The hand-held control panel of a welding robot has a metal button plate, 104 x 36 mm with 5 mm corners, screwed to the front of its plastic shell. Water and dust must not get in behind that plate, and this part seals it. From the plate's centre, three buttons with 16 mm threads pass through at 0 and 36 mm to each side, and four 2.9 mm screws at 47 mm to each side and 13 mm up and down. The middle button is the emergency stop, which gets struck hard, so the plate must not feel springy. Nothing should show round the plate's edge. 300 are needed a year.

A stop button that gets struck needs a firm bed, so foam is out. I use solid EPDM sheet, 0.8 mm thick. Solid rubber keeps its volume: squeezed by 0.12 mm all over, its 3070 mm2 would come out nearly 2 mm past the plate's edge. The screws and the buttons' nuts press it only by hundredths of a millimetre, and the nuts do so right round the buttons, where the shell is open: enough to fill the moulded face's fine unevenness there, with little spring left.

The outline is the plate's own, 104 x 36 mm with 5 mm corners, so nothing shows and the rubber supports the plate out to its edge. The button holes are 16.2 mm and the screw holes 3.2 mm, just clear of the threads, so that rubber closes round every opening.

A flat shape with round holes is die cut in one stroke, and the screws locate it.

The model, in FreeCAD:

```python
"""Plate gasket. It lies on z = 0; the plate's centre is at x = 0, y = 246, measured from the control panel's lower edge."""

import FreeCAD as App
import Part
from FreeCAD import Vector

BUTTON_Y = 246
BUTTON_PITCH = 36
PLATE_RUBBER = (0.8, 0.68)  # the sheet's thickness; the second value, the gap drawn under the plate, isn't used here


def plate(blank, thickness, holes):
    """A flat piece with plain holes (x, y, diameter)."""
    tools = [Part.makeCylinder(d / 2, thickness + 2, Vector(x, y, -1)) for x, y, d in holes]
    return blank.cut(tools)


BUTTON_HOLES = [(k * BUTTON_PITCH, BUTTON_Y) for k in (0, -1, 1)]
PLATE_SCREWS = [(x, BUTTON_Y + y) for x in (-47, 47) for y in (-13, 13)]
thickness = PLATE_RUBBER[0]

BUTTON_PLATE = Part.makeBox(104, 36, thickness, Vector(-52, BUTTON_Y - 18, 0))
BUTTON_PLATE = BUTTON_PLATE.makeFillet(5, [e for e in BUTTON_PLATE.Edges if e.BoundBox.ZLength > thickness / 2])

result = plate(BUTTON_PLATE, thickness, [*((*p, 16.2) for p in BUTTON_HOLES), *((*p, 3.2) for p in PLATE_SCREWS)])
Part.show(result)
```
